Eight M8 screws of grade 12.9 bolt a robot's cast aluminium lower arm to the reducer of its elbow, and this part lies between their 13 mm heads and the aluminium, which should see no more than 160 MPa. The screws stand on a 74 mm circle round the joint's axis, in 9 mm holes, and each is tightened to 29 kN so that friction carries the joint's peak of 420 Nm. The machined seat is 95 mm across with a 43 mm hole in its middle, through which a cable harness rises; the place is dry, closed and reached through a cover opening, and we build 400 robots a year.

Straight on the aluminium, each head would press on 69 mm²: 29 kN / 69 mm² = 420 MPa, far above the 160 MPa allowed. A steel layer of 4.76 mm spreads the force. At 30° it widens from 13 to 18.5 mm, or 205 mm², which gives about 140 MPa.

One ring does this for all eight screws. It is a single piece to lay in through the cover opening, and it can't turn with a screw as a loose washer can.

It measures 94 mm outside, to drop into the 95 mm seat, and 54 mm inside, well clear of the harness. The 20 mm band leaves 5.5 mm of steel on each side of the 9 mm holes.

The heads still press 420 MPa on the ring itself. Mild steel yields at 235 MPa and could settle under them, so it is C45, laser-cut, tumbled to take off the burrs, and blackened for the dry room.

The model, in OpenSCAD:

```openscad
// Elbow thrust ring.

$fn = 96;

clearance = 9; // M8
thick_sheet = 4.76;
output_circle = 74;
thrust = 10;
output_screws = 8;

eps = 0.01;

// A bolt circle; it straddles the x axis.
module ring(circle, count) {
    for (k = [0 : count - 1])
        rotate([0, 0, 180 / count + 360 * k / count])
            translate([circle / 2, 0, 0])
                children();
}

module flat_ring(inside, outside, thickness, circle, screws, screw) {
    difference() {
        cylinder(d = outside, h = thickness);
        translate([0, 0, -eps])
            cylinder(d = inside, h = thickness + 2 * eps);
        ring(circle, screws)
            translate([0, 0, -eps])
                cylinder(d = screw, h = thickness + 2 * eps);
    }
}

flat_ring(output_circle - 2 * thrust, output_circle + 2 * thrust, thick_sheet, output_circle, output_screws, clearance);
```
